- Closes the front end of a small oil expansion drum on a transformer's tap changer.
- Drum shell: steel tube, 180 mm outside and 174 mm bore, axis horizontal. Datum: its front rim.
- The outer face of this part lies 10 mm inside the rim. The joint is permanent and must be oil tight.
- Nothing is mounted on it.
- Worst pressure: 0.55 bar, the setting of the tap changer's relief valve. On the bore that is 0.055 N/mm² x 23,800 mm² = 1.3 kN outward.
- Filled with mineral oil; stands outdoors at -20 to +40 °C.
- 200 a year. New press tools are not allowed at this number.

A dished end of our own would need a press tool, so the first question is whether a flat one is strong enough. For a 5 mm disc held only at its edge, 1.24 x 0.055 x 87² / 5² gives 21 MPa at the middle. S235 yields at 235 MPa, so flat plate will do.

The part is therefore a plain laser-cut disc in the same weldable steel as the shell. Its diameter is 173 mm, which leaves 0.5 mm all round in the 174 mm bore. A disc of 173.8 mm, with 0.1 mm all round, would be too tight: the bore of a steel tube this size can be half a millimetre small or out of round, and the disc would then jam short of its place. The weld still bridges the wider gap.

Set 10 mm inside the rim, the disc forms a corner with the shell that takes a fillet weld from outside. The edge needs no preparation. The disc is the same all round, so it can go in at any angle and either way out.

CAD program (FreeCAD, mm):

```python
"""Drum end. z = 0 is its inner face, 15 mm inside the drum's front rim; +z points out of the drum."""

import FreeCAD as App
import Part
from FreeCAD import Vector

DRUM_D = 180
DRUM_T = 3
DRUM_END_T = 5
DRUM_END_D = DRUM_D - 2 * DRUM_T - 1  # enters a bore that is half a millimetre small

outside = DRUM_END_D
height = DRUM_END_T

result = Part.makeCylinder(outside / 2, height)
Part.show(result)
```
